Bench instruments get pushed against walls and each other. A hotplate stirrer needs a buffer on each side to take those knocks before its plastic cover does; that makes 16,000 buffers a year.

Distances are in mm outward from the housing's side face, on the axis of the buffer's hole.

- Housing: M4 tapped hole, right through 5.4 of metal, 16 above the bench. Mains wires run behind it.
- Cover skirt: outer face at 10.9. It comes down to the hole's height and has a half-round notch of 7.2 radius, centred 0.5 below the hole's axis. The buffer should hide this notch and stop the skirt from springing outward.
- Reach: beyond the skirt, but no more than 25.
- Load: 26 N, if the whole 2.6 kg unit leans on one buffer.
- Fitting: by hand, from outside, after the cover is on.
- Surroundings: water, 70% ethanol, housing up to 75 °C.

Rubber has to meet the wall, and a thread has to hold it, so the buffer is compression moulded round the head of an M4 × 10 bolt. EPDM suits water, ethanol and 75 °C.

The bolt's head starts 5 mm out from the housing, which leaves 5 mm of thread to screw in. That ends 0.4 mm short of the housing's inside, so the bolt must not be longer. Its hexagon keeps the rubber from turning on it. Over the head lie about 7 mm of rubber, so a knock never meets steel.

The stem grows from Ø12.6 to Ø13 and passes the skirt's notch with 0.2 mm above and 0.7 mm beside it. Beyond the skirt it widens to a Ø23 head, which covers the notch and overlaps the skirt by about 4 mm. The head starts 0.1 mm off the skirt, so it limits spreading. Moulding tolerances or a seventh of a turn on the thread can close that gap; the rubber then rests on the plastic.

The outer face lies 4.3 mm beyond the cover. Leaning gives 26 N / 112 mm² = 0.2 MPa at the stem's foot.

The model, in CadQuery:

```python
"""Side buffer. Rubber side buffer, moulded round the head of an M4 bolt; z = 0 bears on the housing."""

from math import cos, radians, tan
import cadquery as cq

BASE_Z = 7.5
HALF_W = 70
BUFFER_Z = 16
BUFFER_D = 23
BUFFER_T = 4.2
BUFFER_STEM = 13
OVERALL_W = 170
BOLT_Z = 5  # the bolt's head in the buffer


def wall_in(z, draft=1.0):
    """How far the housing's wall has drawn in at this height."""
    return (z - BASE_Z) * tan(radians(draft))


def make_buffer_bolt():
    head = cq.Workplane("XY").polygon(6, 7 / cos(radians(30))).extrude(2.8)
    shank = cq.Workplane("XY").circle(2).extrude(-10)
    return head.union(shank)


top = OVERALL_W / 2 - HALF_W + wall_in(BUFFER_Z)
buffer = (
    cq.Workplane("XZ")
    .polyline([
        (0, 0),
        (BUFFER_STEM / 2 - 0.2, 0),
        (BUFFER_STEM / 2, top - BUFFER_T),
        (BUFFER_D / 2, top - BUFFER_T),
        (BUFFER_D / 2 - 0.2, top),
        (0, top),
    ])
    .close()
    .revolve(360, (0, 0, 0), (0, 1, 0))
    .edges(">Z")
    .fillet(1)
    .cut(make_buffer_bolt().translate((0, 0, BOLT_Z)))
)

result = buffer
```
